- Top cover of the satellite receiver and compass on a drone's mast.
- Datum: the underside of the case's base, a plate 43.4 mm square and 1.5 mm thick that fits inside the lid's open bottom.
- The receiver board is 42 mm square and rests on the base's posts, its top 4.2 mm above the datum. An antenna block, 25 × 25 × 4 mm, stands on it in the middle.
- Four 2.2 mm tapping screws come up through base and board at (±17.5, ±17.5) mm; their tips reach 9.5 mm.
- The lid must hold the board down and let satellite signals through.
- Sun, drizzle from above, constant vibration.
- 50 a year.

Signals must pass the roof, so metal is out. PA12 is printed without a tool, which suits 50 a year, and takes tapping screws.

The lid is a box 47 × 47 × 12 mm with 1.5 mm walls, open below. Its 44 mm cavity leaves the base 0.3 mm a side. The antenna's top lies at 8.2 mm and the roof's inside at 10.5 mm, so 2.3 mm of air remains.

Four round bosses, 5.2 mm in diameter, hang from the roof and end exactly at the board's top face. When the screws tighten, they press the board onto the base's posts, so it needs no fixing of its own. Their 1.7 mm holes run up to the roof, 1 mm beyond the screw tips.

Roof and sides are unbroken, so drizzle runs off. The vertical corners have a 4 mm radius and the top edge 2 mm.

CAD program (CadQuery, mm):

```python
"""GPS lid."""

import cadquery as cq

GPS_W, GPS_Z, GPS_TOP, GPS_R = 47, 438, 450, 4
GPS_WALL = 1.5
GPS_SCREW = 17.5
GPS_BOARD_Z = 3
GPS_BOARD_T = 1.2


def corners(x, y):
    return [(x, y), (-x, y), (-x, -y), (x, -y)]


height, boss = GPS_TOP - GPS_Z, GPS_BOARD_Z + GPS_BOARD_T

cavity = (
    cq.Workplane("XY")
    .rect(GPS_W - 2 * GPS_WALL, GPS_W - 2 * GPS_WALL)
    .extrude(height - GPS_WALL)
    .edges("|Z")
    .fillet(GPS_R - GPS_WALL)
)
bosses = (
    cq.Workplane("XY", origin=(0, 0, boss))
    .pushPoints(corners(GPS_SCREW, GPS_SCREW))
    .circle(2.6)
    .circle(0.85)
    .extrude(height - GPS_WALL - boss)
)
lid = (
    cq.Workplane("XY")
    .rect(GPS_W, GPS_W)
    .extrude(height)
    .edges("|Z")
    .fillet(GPS_R)
    .faces(">Z")
    .edges()
    .fillet(2)
    .cut(cavity)
    .union(bosses)
)

result = lid
```
